In a bench microplate sealer, two cross bars join the feet of the press frame's side plates and hold the frame down on the sheet-metal floor. Measure x from the bar's middle, z from the floor's top face.

- Side plates: 5 mm thick, inner faces at x ±74, each with one M4 x 12 bolt at z 6, on the bar's centre line
- Floor: 1.5 mm sheet, with M4 x 12 bolts from below at x ±50, on the centre line
- Drain slots in the floor must stay open; the nearest edge is 11.5 mm from the bar's centre line
- The drawer's motor hangs above, from z 47 up
- Load: the machine's weight of 100 N when it is lifted; the press force runs through other parts
- The side plates must stand parallel
- Spilt samples and ethanol may reach it
- 2,000 a year, two in each machine

Each bar is a spacer with threads, so it is sawn from 12 mm square 6061-T6 bar and needs no shaping. In steel the pair would weigh about 0.22 kg more, and the load doesn't ask for it: 100 N over four floor bolts is 25 N each.

The length of 148 mm sets the distance between the side plates, so the ends must be sawn square and to size.

Each end has an M4 thread 9 mm deep at mid-height. A 12 mm bolt through the 5 mm side plate enters it by 7 mm and doesn't bottom. The 12 mm section leaves 4 mm of metal around the thread, and it stays well clear of the drain slots.

Two M4 threads run right through the bar at x ±50. The floor bolts fill 10.5 of their 12 mm and don't stick out on top. The end holes stop near x ±63, so they don't break into these.

CAD program (FreeCAD, mm):

```python
"""Tie bar."""

import FreeCAD as App
import Part
from FreeCAD import Vector


def pair(x, about=(0, 0)):
    return [(about[0] - x, about[1]), (about[0] + x, about[1])]


RAIL_X = 66.5
BLOCK_H = 10
BLOCK_SEAT = 2.5
BAR = 12
FRAME_X = RAIL_X + BLOCK_H - BLOCK_SEAT
TIE_SCREW_X = 50
END_TAP = 9
PITCH = {3: 0.5, 4: 0.7, 5: 0.8, 6: 1}


def tap(shape, d, face, depth, at):
    """Blind threads along x from a face, drilled three pitches deeper; a positive depth runs toward -x, a negative one toward +x."""
    inward = Vector(-depth, 0, 0)
    for y, z in at:
        start = Vector(face, y, z)
        shape = shape.cut(Part.makeCylinder(d / 2, abs(depth), start, inward))
        drill = Part.makeCylinder((d - PITCH[d]) / 2, abs(depth) + 3 * PITCH[d], start, inward)
        shape = shape.cut(drill)
    return shape


def tap_ends(shape, ys, z):
    """M4 threads in both faces that meet the side plates."""
    for s in (-1, 1):
        shape = tap(shape, 4, s * FRAME_X, s * END_TAP, [(y, z) for y in ys])
    return shape


p = Part.makeBox(2 * FRAME_X, BAR, BAR, Vector(-FRAME_X, -BAR / 2, 0))
p = tap_ends(p, [0], BAR / 2)
for x, y in pair(TIE_SCREW_X):
    p = p.cut(Part.makeCylinder(4 / 2, BAR, Vector(x, y, 0)))

result = p
Part.show(result)
```
